- Carries a spray hose under a drone's arm.
- Datum: the arm tube's axis. The tube is 30 mm outside, thin-walled and anodised.
- Hose: 8 mm outside, soft, running parallel to the arm with its axis 29 mm below the datum, so that it clears the arm's joint.
- The clip must not creep along the tube. The hose must still slide through it when the arm folds, and must not be pinched.
- It is fitted before the arm goes into the body, while the tube's end is free.
- Load: the hose's weight and tug, a few newtons, with vibration.
- Fertiliser, sun. 400 a year.

The clip has to grip one thing and leave the other free, with a single screw if possible. Clearances do the sorting. The ring's bore is 30.1 mm, only 0.1 over the tube, while the eye is 8.5 mm for the 8 mm hose. A 2.5 mm slit joins the two holes, and an M3 bolt crosses it between them, 21 mm below the tube's axis. Closing the slit by a few tenths grips the tube, and the hose keeps its play.

The outline round ring and eye is one closed loop, so the clip slides on over the tube's free end and can't spring off.

I mill it from black, UV-stabilised acetal plate, 8 mm thick; natural acetal would chalk and crack in the sun. Acetal is slippery for the hose, doesn't scratch the anodising and bends enough to close. The walls are 1.95 mm round the tube and 2.25 mm round the hose. At 400 a year a mould isn't needed for so plain an outline.

CAD program (CadQuery, mm):

```python
"""Hose clip. The arm tube's axis is the z axis, and y points up; CLIP_SCREW_Z is a height, so it is measured along y here."""

import cadquery as cq

CLEAR = {3: 3.4, 4: 4.5}
SLIP, SLIT = 0.1, 2.5
TUBE_D = 30
INNER_R = 3
HOSE_D = 8
CLIP_W, CLIP_WALL, CLIP_DROP, CLIP_BORE, CLIP_EYE, CLIP_HALF, CLIP_SCREW_Z = 8, 2, 29, TUBE_D + SLIP, HOSE_D + 0.5, 6.5, -21

tab = (
    cq.Workplane("XY")
    .center(0, -CLIP_DROP / 2)
    .slot2D(CLIP_DROP + 2 * CLIP_HALF, 2 * CLIP_HALF, 90)
    .extrude(CLIP_W)
)
bores = (
    cq.Workplane("XY")
    .circle(CLIP_BORE / 2)
    .moveTo(0, -CLIP_DROP)
    .circle(CLIP_EYE / 2)
    .extrude(CLIP_W)
)
slit = cq.Workplane("XY").center(0, -CLIP_DROP / 2).rect(SLIT, CLIP_DROP).extrude(CLIP_W)
clip_hole = (
    cq.Workplane("YZ", origin=(0, CLIP_SCREW_Z, CLIP_W / 2))
    .circle(CLEAR[3] / 2)
    .extrude(CLIP_HALF + 1, both=True)
)

result = (
    cq.Workplane("XY")
    .circle(TUBE_D / 2 + CLIP_WALL)
    .extrude(CLIP_W)
    .union(tab)
    .edges("|Z")
    .filter(lambda e: abs(abs(e.Center().x) - CLIP_HALF) < 0.01 and e.Center().y > CLIP_SCREW_Z)
    .fillet(INNER_R)
    .cut(bores)
    .cut(slit)
    .cut(clip_hole)
)
```
